- Stops the cut ends of vegetable stalks (chives, green onions and celery) as they are pushed into a trough to be bundled, so that the bundle has one even end.
- The trough is round-bottomed, with an inside radius of 44 mm. Straight flanks at 68 degrees to level carry on from it, 27 mm long on each side.
- Its right flank has three pairs of M3 clearance holes, 7 and 19 mm up the flank. Each pair lies 11 mm behind a stopping place, and the places are 40 mm apart.
- The user moves the stop when the crop's length changes.
- Push on the stop: 30 N, roughly in the trough's middle, 36 mm from that flank.
- Wet leaves and sap; rinsed daily.
- 20 needed yearly.

The stop has to fill the trough's section and come out with two screws. I cut a plate to the trough's shape, 0.5 mm smaller all round so that it slides in without scraping. One tab is folded back along the right flank. The tab is 18 mm long, with two holes 11 mm behind the stop face that match any of the three pairs.

The tab's fold carries the whole push. In 1.5 mm 5052-H32, 27 mm wide, it sees about 107 MPa (30 N × 36 mm / 10.1 mm³), against a yield of roughly 190. The alloy also folds without cracking at an inside radius of 1.5 mm.

Beside the fold the plate is cut back 4.5 mm from the flank, which gives the bend room. The cut ends 1.5 mm below the fold, and from there on the plate's edge is 0.5 mm from the trough again. A cut that ran straight on would leave the plate only about 18 mm below the fold, with a gap that tapers from 4.5 to 0.5 mm, and chives, 2 to 3 mm thick, would slip through it. The slot that remains under the fold is 1.5 mm wide, too narrow for them. The piece is tumbled after folding, so its edges don't cut fingers or stalks.

The part in build123d (millimetres):

```python
"""Scoop end. Stops the stalks' butts; its tab is bolted to the trough's right (far) flank where the crop's length asks.

The stop face lies on z = 0 and the tab runs back toward +z; y is up, and the right flank is on +x.
"""

import math
from collections import namedtuple
from build123d import *

NEAR, FAR = SIDES = (-1, 1)
Z = Vector(0, 0, 1)
CLEAR = {3: 3.4, 4: 4.5, 5: 5.5, 6: 6.2}
TROUGH = 68
SCOOP_R = 44
SCOOP_UP = 13
Trough = namedtuple("Trough", "half floor")
SCOOP = Trough(SCOOP_R * math.sin(math.radians(TROUGH)), SCOOP_UP - SCOOP_R * math.cos(math.radians(TROUGH)))  # where its flat flanks begin
SCOOP_T = 1.5
SCOOP_FLANK = 27
SCOOP_RUNS = (7, 19)
END_TAB = 18
END_HOLE = 11


def cos(a):
    return math.cos(math.radians(a))


def sin(a):
    return math.sin(math.radians(a))


def up_wall(trough, s, run, out=0):
    """(x, y) up a trough's wall from where its flat flank begins, and out of it."""
    return s * (trough.half + run * cos(TROUGH) + out * sin(TROUGH)), trough.floor + run * sin(TROUGH) - out * cos(TROUGH)


def out_of_wall(s):
    return Vector(s * sin(TROUGH), -cos(TROUGH))


def outline(points, radius=0):
    """A polygon with rounded corners."""
    area = sum(a[0] * b[1] - a[1] * b[0] for a, b in zip(points, points[1:] + points[:1]))
    with BuildSketch() as shape:
        Polygon(*(points if area > 0 else points[::-1]), align=None)
        if radius:
            fillet(shape.vertices(), radius)
    return shape.sketch


def pierce(plane, places, d, depth):
    """Round holes from a plane, to both sides of it."""
    with Locations(*[plane.location * Pos(*place) for place in places]):
        Cylinder(d / 2, 2 * depth, mode=Mode.SUBTRACT)


def folded(line, t, radius):
    """Section of a bent sheet: line is one face, the metal lies to its left, radius is inside each bend."""
    points = [Vector(*p) for p in line]
    ways = [(b - a).normalized() for a, b in zip(points, points[1:])]
    lefts = [Z.cross(w) for w in ways]
    mitres = [lefts[0], *((a + b) / (1 + a.dot(b)) for a, b in zip(lefts, lefts[1:])), lefts[-1]]
    others = [p + m * t for p, m in zip(points, mitres)]
    with BuildSketch() as section:
        Polygon(*points, *others[::-1], align=None)
        for k in range(1, len(points) - 1):
            turns_left = ways[k - 1].cross(ways[k]).Z > 0
            for corner, inside in ((points[k], not turns_left), (others[k], turns_left)):
                fillet(section.vertices().sort_by_distance(corner)[0], radius if inside else radius + t)
    return section.sketch


def scoop_vee(out=0):
    """The flanks from the far rim to the near one, drawn on until they meet."""
    return [up_wall(SCOOP, FAR, SCOOP_FLANK, out), (0, SCOOP_UP - (SCOOP_R + out) / cos(TROUGH)), up_wall(SCOOP, NEAR, SCOOP_FLANK, out)]


def scoop_hollow(out):
    with BuildSketch() as hollow:
        add(outline(scoop_vee(out)))
        fillet(hollow.vertices().sort_by(Axis.Y)[0], SCOOP_R + out)
    return hollow.sketch


flank, bend = Plane((*up_wall(SCOOP, FAR, 0), 0), x_dir=out_of_wall(FAR), z_dir=out_of_wall(FAR).cross(Z)), 3 * SCOOP_T
with BuildPart() as end:
    with BuildSketch():
        add(scoop_hollow(-0.5))
        add(outline([up_wall(SCOOP, FAR, run, out) for run, out in ((-SCOOP_T, -bend), (SCOOP_R, -bend), (SCOOP_R, 0), (-SCOOP_T, 0))]), mode=Mode.SUBTRACT)  # room for the bend; it ends just below the fold, so that no chive slips through
    extrude(amount=SCOOP_T)
    with BuildSketch(flank):
        add(folded([(-bend, 0), (0, 0), (0, END_TAB)], SCOOP_T, SCOOP_T))
    extrude(amount=-SCOOP_FLANK)
    for run in SCOOP_RUNS:
        pierce(Plane((*up_wall(SCOOP, FAR, run), END_HOLE), z_dir=out_of_wall(FAR)), [(0, 0)], CLEAR[3], 2 * SCOOP_T)

result = end.part
```
